- The fixed half of the joint on which a toy excavator's deck turns endlessly.
- It plugs into the column's socket, which is cut by two octagons turned 22.5° to each other: each 12 mm across flats, at least 7 mm deep.
- Datum: the lower rim of the deck's collar. The collar is 17 mm across, with a 14.2 mm bore up to 4.8 mm. A 5.6 mm neck follows up to 10.15 mm, then a 9.6 mm bore.
- The deck's underside is 5.9 mm above the datum. Tyres stand 6.5 mm above the column's top, and the deck may tilt by 1 mm at their radius.
- The deck must resist 0.03 N m, but turn well below 0.17, where the tyres skid.
- Once joined, a child can't part the halves. No grease.
- 20,000 a year.

Height comes first. The flange that carries the collar is 2.6 mm thick, so the deck's underside is 8.5 mm above the column and 2 mm above the tyres. At 1.6 mm the full tilt would let them touch.

For the brake I choose a dry rubber O-ring, 11.5 × 1.5 mm, on an 11.65 mm seat. In the 14.2 mm bore it is squeezed 15%. I estimate 0.09 N m, between the two limits; it needs testing, because a light squeeze varies with size. A 14 mm drum below it guides the collar.

A 5.4 mm post passes through the neck and ends in two barbs, 6.6 mm across, which catch with 0.15 mm of play. A 1.6 mm slit lets its two fingers close as they go in. Acetal has the spring for that and slides dry, and injection moulding forms plug, flange and post in one piece.

CAD program (CadQuery, mm):

```python
"""Slew stud. Z = 0 is 2.15 mm above the lower rim of the deck's collar; the post points up."""

from math import cos, pi, radians, sqrt, tan
import cadquery as cq

DRAFT = 0.6
SLOPE = tan(radians(DRAFT))
PLAY = 0.2  # running fits
PORT = 12
PORT_PLAY = 0.08  # across the flats
PORT_TIGHT = 0.1  # across the ribs
PORT_RIB = 2  # wide
PLUG_LENGTH = 7
PLUG_BORE = 9.6
LEAD_IN = 0.6
WEB = 1.2  # the drum's top, and the least wall behind the O-ring's seat
SWIVEL = 7.5  # between the two sockets, before SLEW_LIFT is added
COLLAR_D = 17
STUD_FLANGE = 1.6
NICK = 1.2
DRUM_D = 14
POST_D = 5.4
POST_SLIT = (1.6, 8)  # wide, long
BARB = (0.5, 2)  # over the bore of the collar's neck, and high
NECK = (7.6, 8)  # the neck's outside diameter, and its top above Z = 0
SWIVEL_PLAY = 0.15  # under the barbs; it lets a swivel tilt 0.8 degrees
SLEW_RING = (11.5, 1.5, 0.15)  # it holds 0.09 N m, well under the 0.17 at which the tyres skid
SLEW_LIFT = 1  # added to the flange; it keeps the deck 2 above the stretched tyres
COLLAR_MOUTH = STUD_FLANGE - SWIVEL / 2
COLLAR_FLOOR = SWIVEL / 2 - 1.1


def turned(points):
    """A round feature about Z, from the radii and heights of its half section."""
    return cq.Workplane("XZ").polyline(points).close().revolve(360, (0, 0, 0), (0, 1, 0))


def octagon(across, length):
    """A drafted octagon with a lead-in, standing on z = 0."""
    return (
        cq.Workplane("XY")
        .polygon(8, across / cos(pi / 8))
        .extrude(length, taper=DRAFT)
        .faces(">Z")
        .edges()
        .chamfer(LEAD_IN / 2)
    )


def plug(length):
    """The kit's plug, solid, standing on z = 0; its ribs look along x."""
    ribs = octagon(PORT + PORT_TIGHT, length).intersect(
        cq.Workplane("XY").box(2 * PORT, PORT_RIB, 3 * length)
    )
    return ribs.union(octagon(PORT - PORT_PLAY, length))


def cored(d, z0, z1):
    """A drafted hole, d across at z0 and opening toward z1."""
    return turned([(0, z0), (d / 2, z0), (d / 2 + SLOPE * abs(z1 - z0), z1), (0, z1)])


def ring_seat(bore, ring):
    """The diameter on which an O-ring sits, to be squeezed in that bore."""
    _, cord, squeeze = ring
    return bore - 2 * cord * (1 - squeeze)


def ring_step(ring):
    """The height of the stud's shoulder under its O-ring; the collar's floor shuts the gland."""
    return COLLAR_FLOOR - PLAY - 1.35 * ring[1]


def post_slit():
    """The room between the post's fingers; it runs through the drum's top, which flexes with them."""
    return (
        cq.Workplane("XY", origin=(0, 0, COLLAR_FLOOR - PLAY - WEB))
        .slot2D(POST_SLIT[1], POST_SLIT[0], 90)
        .extrude(2 * PLUG_LENGTH, taper=-DRAFT)
    )


def stud(ring, lift=0):
    """A swivel's inner half: plug, nicked flange, a drum with the O-ring's seat, and the split post."""
    foot_z, step, top, hook = -SWIVEL / 2 - lift, ring_step(ring), COLLAR_FLOOR - PLAY, NECK[1] + SWIVEL_PLAY
    drum, seat, post = DRUM_D / 2, ring_seat(DRUM_D + PLAY, ring) / 2, POST_D / 2
    barb_length = POST_D + PLAY + 2 * BARB[0]

    flange = cq.Workplane("XY", origin=(0, 0, foot_z)).circle(COLLAR_D / 2).extrude(STUD_FLANGE + lift)
    nicks = (
        cq.Workplane("XY", origin=(0, 0, foot_z))
        .rarray(COLLAR_D / sqrt(2), COLLAR_D / sqrt(2), 2, 2)
        .rect(NICK, NICK)
        .extrude(STUD_FLANGE + lift)
    )
    foot = plug(PLUG_LENGTH).rotate((0, 0, 0), (1, 0, 0), 180).translate((0, 0, foot_z))
    spindle = turned([
        (0, COLLAR_MOUTH),
        (drum, COLLAR_MOUTH),
        (drum, step),
        (seat, step + 0.05),
        (seat, top - 0.2),
        (seat - 0.2, top - 0.05),
        (post, top),
        (post, hook),
        (0, hook),
    ])
    barb = cq.Workplane("XY", origin=(0, 0, hook)).slot2D(barb_length, POST_D).extrude(LEAD_IN)
    barb_tip = (
        cq.Workplane("XY", origin=(0, 0, hook + LEAD_IN))
        .slot2D(barb_length, POST_D)
        .extrude(BARB[1] - LEAD_IN, taper=30)
    )
    return (
        flange.cut(nicks)
        .union(foot)
        .union(spindle)
        .union(barb)
        .union(barb_tip)
        .cut(cored(PLUG_BORE, foot_z, foot_z - PLUG_LENGTH))
        .cut(cored(min(2 * (seat - WEB), PLUG_BORE - 0.4), top - WEB, foot_z))
        .cut(post_slit())
    )


result = stud(SLEW_RING, SLEW_LIFT)
```
